- One of two equal cheeks that stiffen a 640 mm mast under a climbing robot; 6 a year.
- Datum: front face of the mast's web for depth, underside of the deck for level.
- The web is screwed to the cheek's edge with M5 at levels -60, -170, -416 and -600. The deck's M6 screws enter the top edge at depths 33 and 82.
- Two 16 mm cross bars, threaded M4, meet it at depth 8, levels -232 and -492.
- An air valve or manifold is screwed on with M3 at depth 74, levels -15.5 and -50.5.
- A servo wider than the gap between the cheeks starts at depth 123.
- The mast and its load weigh 17 kg. On a stay of 70 degrees they pull 160 N along the depth, 330 mm below the deck.
- Cables are tied along it. Outdoors.

Stiffness and low mass matter more than strength here. The moment at the deck is 160 N × 0.33 m = 53 N m, shared by two cheeks. I cut each from 10 mm 6061-T6 plate, thick enough for M5 and M6 threads in its edges.

It is 92 mm deep from the deck, where the bending is largest, down to level -250, then tapers to 27 mm at the foot. That stays well clear of the servo.

Three windows take out the middle. Beside the top one, strips of 18 and 25 mm remain. With 26 N m per cheek they see about 2.5 MPa, before the local bending of the strips. The windows leave solid bridges at the three lower web screws; at level -60 the 18 mm strip still covers the end of the tapped hole. All window corners have a 4 mm radius.

The strips also serve as rails for cable ties, with four spare 4.5 mm holes. The cheek has no handed features, so both are cut alike.

The model, in build123d:

```python
"""Mast side."""

import math
from build123d import *

WALL = 10
WINDOW_R = 4
VALVE_DEPTH = 83
VALVE_LEVEL = -33
VALVE_HOLE_X = 9
VALVE_HOLE_Y = 17.5
MAST_L = 640
MAST_TOP_W, MAST_FOOT_W, MAST_KNEE = 92, 27, -250
MAST_WINDOWS = (
    ((18, -22), (67, -22), (67, -145), (18, -145)),
    ((14, -195), (70, -195), (70, -260), (48, -398), (14, -398)),
    ((14, -435), (44, -435), (23, -580), (14, -580)),
)
SIDE_SCREW_LEVELS = (-60, -170, -416, -600)
HANG_DEPTHS = (33, 82)
TIE_HOLES = ((57, -420), (21, -622), (81, -240), (19, -178))  # spare, for cable ties
BAR, BAR_LEVELS = 16, (-232, -492)
METRIC = {3: (0.5, 3.4, 5.5, 2.5, 6.5), 4: (0.7, 4.5, 7, 3, 8), 5: (0.8, 5.5, 8.5, 4, 9.5), 6: (1, 6.6, 10, 5, 11), 8: (1.25, 9, 13, 6, 15), 10: (1.5, 11, 16, 8, 18)}
POINT = 0.3  # height of a drill's point, per diameter
BOTH = (-1, 1)
NX = (-1, 0, 0)
PY = (0, 1, 0)


def facing(way, *points):
    """Places at these points whose z points that way."""
    return [Location(Plane(origin=point, z_dir=way)) for point in points]


def spun(*outline):
    """A solid of revolution about z, from (radius, height) corners."""
    return Solid.revolve(Face(Wire.make_polygon([(r, 0, z) for r, z in outline])), 360, Axis.Z)


def bore(*outline):
    """Cuts a hole at the current locations; (diameter, depth) corners from its mouth inward."""
    corners = [(d / 2, -depth) for d, depth in outline]
    add(spun((0, corners[0][1]), *corners, *([(0, corners[-1][1])] if corners[-1][0] else [])), mode=Mode.SUBTRACT)


def drilled(d, depth):
    bore((d, 0), (d, depth))


def tapped(size, depth, spare=3):
    """A blind thread; the tap drill goes some pitches deeper."""
    core = size - METRIC[size][0]
    end = depth + spare * METRIC[size][0]
    bore((size, 0), (size, depth), (core, depth), (core, end), (0, end + POINT * core))


def clearance(size, depth):
    drilled(METRIC[size][1], depth)


def corners_near(sketch, points):
    return [v for v in sketch.vertices() if any(math.dist((v.X, v.Y), p) < 0.01 for p in points)]


with BuildPart() as side:
    with BuildSketch() as outline:
        Polygon((0, 0), (0, -MAST_L), (MAST_FOOT_W, -MAST_L), (MAST_TOP_W, MAST_KNEE), (MAST_TOP_W, 0), align=None)
        fillet(corners_near(outline, [(MAST_FOOT_W, -MAST_L)]), 6)
        for corners in MAST_WINDOWS:
            Polygon(*corners[::-1], align=None, mode=Mode.SUBTRACT)
            fillet(corners_near(outline, corners), WINDOW_R)
    extrude(amount=-WALL)
    with Locations(*[(BAR / 2, level) for level in BAR_LEVELS]):
        clearance(4, WALL)
    with Locations(*TIE_HOLES):
        drilled(4.5, WALL)
    with Locations(*[(VALVE_DEPTH - VALVE_HOLE_X, VALVE_LEVEL + s * VALVE_HOLE_Y) for s in BOTH]):
        drilled(3, WALL)  # M3
    with Locations(*facing(NX, *[(0, level, -WALL / 2) for level in SIDE_SCREW_LEVELS])):
        tapped(5, 11)
    with Locations(*facing(PY, *[(depth, 0, -WALL / 2) for depth in HANG_DEPTHS])):
        tapped(6, 12)

result = side.part
```
